- Guides one edge of a 25 mm flipper belt, turning with the pulley it is fixed to.
- Pulley: 75 mm hub standing out from a flat face, with four M3 threads in that face on a 100 mm circle.
- Datum: that flat face. The belt's edge runs 0.5 mm on the pulley side of it.
- A standing arm lies 4.5 mm from the datum, on the other side.
- The belt's inside is at 112.75 mm diameter and its back at 118.75 mm.
- Side push from the belt: about 130 N when the robot turns on its flipper tips.
- Water and grit; no lubrication.
- 80 a year, for root and tip pulleys alike.

Only 4.5 mm lies between pulley and arm, so this is a flat ring with nothing standing out of it. I laser-cut it from 3 mm aluminium sheet, 5052-H32, which leaves 1.5 mm to the arm. Once it is cut and countersunk, its edges are broken so that they don't cut the belt, and it is anodised, which gives the belt's edge a hard, smooth face to slide on. Acetal would rub more gently, but it is too soft between the screws. Grit that jams between ring and arm can still score both.

The outside is 118 mm. That covers most of the belt's 3 mm back but stays just below its surface, so stairs meet rubber first. The inside is 75.3 mm and drops over the hub, which centres the ring.

Four 3.4 mm holes are countersunk from the arm's side so that the screw heads lie flush. The sink goes 1.7 mm deep and leaves 1.3 mm of straight hole under the head. The ring levers on its inner edge, so the screw nearest the belt's push takes up to 130 x (57.7 - 37.65) / (50 - 37.65) = 210 N, which is little for an M3.

The stretch between the screws decides the material. They stand 78.5 mm apart along their circle, and midway 130 N bends a strip of aluminium 21.35 x 3 mm with held ends by 130 x 78.5³ / (192 x 70000 x 48) = 0.1 mm, which leaves 1.4 mm to the arm. The same strip in acetal bends 130 x 78.5³ / (192 x 2800 x 48) = 2.4 mm, more than the 1.5 mm there is.

The model, in CadQuery:

```python
"""Pulley rim, of 3 mm aluminium sheet 5052-H32, anodised after cutting. Its arm side is at z = 0; the pulley's flat face, the datum, is at z = 3."""

import math
import cadquery as cq

CLEAR = {3: 3.4, 4: 4.5, 5: 5.5, 6: 6.6}  # ISO 273 medium
SINK = {3: 6.8, 4: 9, 5: 11.3, 6: 13.5}  # for ISO 10642
RIM_D, RIM_T = 118, 3
WHEEL_HUB_D = 75
WHEEL_RIM_PCD, RIM_SCREWS = 100, 4


def polar(r, degrees):
    return r * math.cos(math.radians(degrees)), r * math.sin(math.radians(degrees))


def bolt_circle(d, count, start=0):
    return [polar(d / 2, start + 360 * k / count) for k in range(count)]


def under(points, z):
    """Places for holes and screws that enter from below."""
    plane = cq.Plane(origin=(0, 0, z), xDir=(1, 0, 0), normal=(0, 0, -1))
    return cq.Workplane(plane).pushPoints([(x, -y) for x, y in points])


WHEEL_RIM_HOLES = bolt_circle(WHEEL_RIM_PCD, RIM_SCREWS, 40)  # each lies under a tooth of the pulley
holes = WHEEL_RIM_HOLES

rim = (
    cq.Workplane("XY")
    .circle(RIM_D / 2)
    .circle(WHEEL_HUB_D / 2 + 0.15)
    .extrude(RIM_T)
)
places = under(holes, 0)
rim = (
    rim.copyWorkplane(places)
    .newObject(places.vals())
    .cskHole(CLEAR[3], SINK[3], 90)
)

result = rim
```
